- Rotor shaft and output of a 3 kW servo motor, 1500 rpm, 48 N m peak.
- Datum: mounting face; positions run rearward, the output end forward.
- Output: hub with a 35 mm bore, 10 × 8 × 63 key, M12 screw in the end; the shaft ends at -79, and the hub stops at -6.
- Lip seal for 40 mm, from 0.5 to 7.5.
- Bearings: bore 40, from 11 to 34, taking thrust both ways; bore 30, from 177 to 193. A circlip holds each.
- Rotor core from 60 to 130 and a steel disc to 150: both bored 45, pressed on, with a 14 × 9 × 80 key.
- Encoder magnet's pin, 8 mm across and 8 long, in the tail at 203.
- Loads: 1600 N radial at -39.5; 800 N axial.
- Yearly quantity: 12,000.

The diameters fall from a 52 mm collar toward both ends, so every bored part slides on from its own side: the front bearing over the 35 mm end, core and disc over the 30 mm tail. The collar stops the front bearing at 34 and the core at 60.

C45 is turned from bar. The seal's track is hardened against wear, and the seats are ground between centres. The journals are 0.01 mm over the bearings' bores, and the core's seat is 45.06 mm for its press fit. Where that seat meets the collar, the wheel runs out in a relief groove, 2 mm wide and 0.3 mm deep: in a plain corner it would leave a radius that holds the core's square-edged bore off the collar. The groove is turned with a tool nose of 0.2 mm, so that its own corner clears the bore's edge, which lies 0.27 mm above its floor.

The 1600 N bends the front circlip groove, 37.5 mm across, with 81 N m. That is 16 MPa before the notch effect, low for C45. A shoulder at -6 stops the hub.

Both keyways have floor corners of 0.3 mm and broken edges. DIN 6885 allows corners of 0.25 to 0.4 mm for these keys; on corners of 0.5 mm, a key with the least chamfer, 0.4 mm, would ride. The M12 thread is 25 mm deep, behind a 60° centre that serves the grinding.

The part in CadQuery (millimetres):

```python
"""Shaft."""

import math
import cadquery as cq

EDGE_BREAK = 0.3  # on cut edges that a hand can reach
TAP_DRILL = {3: 2.5, 4: 3.3, 5: 4.2, 6: 5, 8: 6.8, 12: 10.2}
PILOT_H = 4
FRONT_BEARING = (40, 90, 23)
FRONT_BEARING_Z = 11
REAR_BEARING = (30, 62, 16)
REAR_BEARING_Z = 177
COLLAR_Z = FRONT_BEARING_Z + FRONT_BEARING[2]
SHEET, SHEETS, STACK_Z = 0.5, 140, 60
STACK = SHEET * SHEETS
DISC_T = 20
SHAFT_D, SHAFT_OUT, SHAFT_THREAD, SHAFT_DRILLED = 34.99, 79, 25, 32  # 35 h6, with M12 in its end
SHOULDER_Z = -PILOT_H - 2  # a hub stops here, clear of the pilot
COLLAR_D, SEAT_D, NECK_D, TAIL_D = 52, 45.06, 38, 20
RELIEF_W, RELIEF_DEPTH = 2, 0.3  # the wheel runs out here, so that the core reaches the collar; turned with a tool nose of 0.2
JOURNAL_FIT = 0.01
KEY_FIT = 0.03
SEAT_END, TAIL_Z, SHAFT_END = STACK_Z + STACK + DISC_T + 2, 197, 203
FRONT_CLIP, REAR_CLIP = (37.5, 1.75, 6, 4.4), (28.6, 1.5, 5, 3.5)  # DIN 471: groove, thickness, lug, back
KEY, KEY_DEPTH, KEY_Z, KEYWAY_R = (10, 8, 63), 5, -43, 0.3  # DIN 6885, which allows a radius of 0.25 to 0.4
CORE_KEY = (14, 9, 80)
CORE_KEY_DEPTH = 5.5
CORE_KEY_Z = 106
HOLDER_PIN_D = 8
HOLDER_PIN_L = 8


def tan(degrees):
    return math.tan(math.radians(degrees))


def half_section(points):
    """A closed outline of (radius, z), to be revolved about Z."""
    return cq.Workplane("XZ").polyline(points).close()


def tapped_hole(size, thread, drilled):
    """A blind tapped hole below z = 0. It goes on at the tap drill's size, and ends in its point."""
    core = TAP_DRILL[size] / 2
    return half_section([(0, 0), (size / 2, 0), (size / 2, -thread), (core, -thread),
                         (core, -drilled), (0, -drilled - core * tan(31))]).revolve()


def shaft_outline():
    """(radius, z) from the output end to the tail, without the circlip grooves."""
    out, seat, lead = SHAFT_D / 2, SEAT_D / 2, FRONT_BEARING[0] / 2 - 0.5
    front, rear = ((bearing[0] + JOURNAL_FIT) / 2 for bearing in (FRONT_BEARING, REAR_BEARING))
    return [(out - 1, -SHAFT_OUT), (out, 1 - SHAFT_OUT), (out, SHOULDER_Z), (lead - EDGE_BREAK, SHOULDER_Z), (lead, SHOULDER_Z + EDGE_BREAK),
            (front, SHOULDER_Z + 2), (front, COLLAR_Z),
            (COLLAR_D / 2 - 0.5, COLLAR_Z), (COLLAR_D / 2, COLLAR_Z + 0.5), (COLLAR_D / 2, STACK_Z - 0.5), (COLLAR_D / 2 - 0.5, STACK_Z),
            (seat - RELIEF_DEPTH, STACK_Z), (seat - RELIEF_DEPTH, STACK_Z + RELIEF_W), (seat, STACK_Z + RELIEF_W), (seat, SEAT_END - 2),
            (seat - 0.7, SEAT_END), (NECK_D / 2, SEAT_END), (NECK_D / 2, REAR_BEARING_Z - 0.5),
            (NECK_D / 2 - 0.5, REAR_BEARING_Z), (rear, REAR_BEARING_Z), (rear, TAIL_Z - 0.5), (REAR_BEARING[0] / 2 - 0.5, TAIL_Z),
            (TAIL_D / 2, TAIL_Z), (TAIL_D / 2, SHAFT_END - 0.5), (TAIL_D / 2 - 0.5, SHAFT_END)]


CLIP_GROOVES = [(FRONT_CLIP[0], FRONT_BEARING_Z - FRONT_CLIP[1] - 0.1, FRONT_BEARING_Z),
                (REAR_CLIP[0], REAR_BEARING_Z + REAR_BEARING[2], REAR_BEARING_Z + REAR_BEARING[2] + REAR_CLIP[1] + 0.1)]  # diameter, from, to
KEYWAYS = [(KEY, SHAFT_D, KEY_DEPTH, KEY_Z), (CORE_KEY, SEAT_D, CORE_KEY_DEPTH, CORE_KEY_Z)]
HOLDER_REAMED, HOLDER_DRILLED, CENTRE_D = HOLDER_PIN_L + 1.5, HOLDER_PIN_L + 3, 14

tail = HOLDER_PIN_D / 2
shaft = half_section([(0, -SHAFT_OUT), *shaft_outline(), (0, SHAFT_END)]).revolve()
for diameter, start, end in CLIP_GROOVES:
    shaft = shaft.cut(half_section([(diameter / 2, start), (COLLAR_D, start), (COLLAR_D, end), (diameter / 2, end)]).revolve())

shaft = shaft.cut(
    tapped_hole(12, SHAFT_THREAD, SHAFT_DRILLED)
    .rotate((0, 0, 0), (1, 0, 0), 180)
    .translate((0, 0, -SHAFT_OUT))
)
shaft = shaft.cut(half_section([(0, -SHAFT_OUT), (CENTRE_D / 2, -SHAFT_OUT), (0, CENTRE_D / 2 / tan(30) - SHAFT_OUT)]).revolve())
shaft = shaft.cut(
    half_section([(0, SHAFT_END), (tail + 0.5, SHAFT_END), (tail, SHAFT_END - 0.5 / tan(30)), (tail, SHAFT_END - HOLDER_REAMED), (tail - 0.1, SHAFT_END - HOLDER_REAMED),
                  (tail - 0.1, SHAFT_END - HOLDER_DRILLED), (0, SHAFT_END - HOLDER_DRILLED - (tail - 0.1) * tan(20))]).revolve()
)

for (width, _, length), diameter, depth, middle in KEYWAYS:
    keyway = (
        cq.Workplane("XZ")
        .workplane(offset=diameter / 2 - depth)
        .center(0, middle)
        .slot2D(length, width - KEY_FIT, 90)
        .extrude(depth)
        .faces(">Y").edges().fillet(KEYWAY_R)
    )
    shaft = shaft.cut(keyway)

rims = [edge for face in shaft.faces("%CYLINDER").vals() for wire in face.innerWires() for edge in wire.Edges()]
shaft = shaft.newObject(rims).chamfer(EDGE_BREAK)  # round both keyways

result = shaft
```
